Each arm of a folding drone locks open by itself and is freed by a finger. This sliding plunger does the locking. Four per aircraft, 400 a year.

Heights are along the plunger's axis from the hinge's middle plane.

- It slides in the arm's root: a 5 mm bore from -2.46 (a fixed plug) up to a step at 2.4, then 4.5 mm up to 6.46.
- The fixed cheek above spans 6.5 to 9.5. Its keyhole is 4.4 mm wide at the bottom and narrows by 5 degrees a side. A 2.3 mm slot leads into it.
- A 30 degree ramp ahead of the cheek pushes the plunger down as the arm opens. Full travel is 2.9 mm.
- A spring of 3 mm outside diameter stands on the plug and gives about 2 N at its fitted length of 7.5 mm and 5 N at full travel.
- A button with M2 thread, 2.5 mm high, goes on top and must clear the cheek at full travel.

Worst load: a 20 N knock at the rotor, 233 mm from the fold axis. The lock sits 23 mm from that axis. Outdoors, some grit.

The knock arrives as 20 x 233 / 23 = 200 N across the plunger. At the cheek's lower face the section is solid, 4.4 mm across, so the shear is 13 MPa. Strength is easy; wear and rust matter more. I turn it from 303 stainless and passivate it.

The nose carries the keyhole's 5 degree taper up to 8.5 mm, so it wedges without play. At that angle the knock tries to push it out with 200 x tan 5 = 17 N, and friction at 0.15 holds 30 N. The collar stops 0.3 mm short of the step, so the taper seats first.

Above the nose a 30 degree cone meets the ramp and leads to a 2 mm neck. Pressed down 2.9 mm, the cone lies below the cheek and the neck passes the 2.3 mm slot. The neck's top 2.5 mm takes the M2 thread, starting at 12.5 so that the button just clears the cheek.

A 3.2 mm bore from below guides the spring up to height 5.

The part in FreeCAD (millimetres):

```python
"""Lock plunger. Its tapered nose wedges in the cheek's keyhole; pushed in, its neck passes the slot. The button is pressed to fold the arm; as it opens, the ramp presses the nose's cone down."""

import math
import FreeCAD as App
import Part
from FreeCAD import Vector

TAP_DRILL = {2: 1.6, 2.5: 2.05, 3: 2.5, 6: 5}
BULK_H = 19
CLEVIS_GAP = 13
TONGUE_H = 12.92
LOCK_D = 4.5
LOCK_NECK = 2
LOCK_TRAVEL = 2.9
LOCK_BITE = 2
KEYHOLE_D = 4.4
LOCK_TAPER = 5
LOCK_RISE = 0.3
LOCK_STEP = 2.4
LOCK_BORE = 3.2
LOCK_SEAT = 5
RAMP = 30
LOCK_PLUG = 6
LOCK_PLUG_L = 4
BUTTON_H = 2.5


def tan(a):
    return math.tan(math.radians(a))


def turned(points):
    """Revolves points (radius, height) about Z."""
    face = Part.Face(Part.makePolygon([Vector(x, 0, z) for x, z in [*points, points[0]]]))
    return face.revolve(Vector(0, 0, 0), Vector(0, 0, 1), 360)


def lock_radius(w):
    """Of the plunger's taper and its keyhole, at the height w."""
    return KEYHOLE_D / 2 - (w - CLEVIS_GAP / 2) * tan(LOCK_TAPER)


LOCK_NOSE = CLEVIS_GAP / 2 + LOCK_BITE
LOCK_FLOOR = -TONGUE_H / 2 + LOCK_PLUG_L
BUTTON_W = BULK_H / 2 + LOCK_TRAVEL + 0.1

r, neck, collar = LOCK_D / 2 - 0.015, LOCK_NECK / 2, TAP_DRILL[LOCK_PLUG] / 2 - 0.03
top, bottom, shoulder, rim = BUTTON_W + BUTTON_H, LOCK_FLOOR + LOCK_TRAVEL, LOCK_STEP - LOCK_RISE, lock_radius(LOCK_NOSE)
part = turned([(0, top), (neck - 0.2, top), (neck, top - 0.2), (neck, LOCK_NOSE + (rim - neck) * tan(RAMP)), (rim, LOCK_NOSE), (r, CLEVIS_GAP / 2 - (r - KEYHOLE_D / 2) / tan(LOCK_TAPER)),
               (r, shoulder), (collar, shoulder), (collar, bottom), (0, bottom)])
part = part.cut(Part.makeCylinder(LOCK_BORE / 2, LOCK_SEAT - bottom, Vector(0, 0, bottom)))  # guides the spring

result = part
Part.show(result)
```
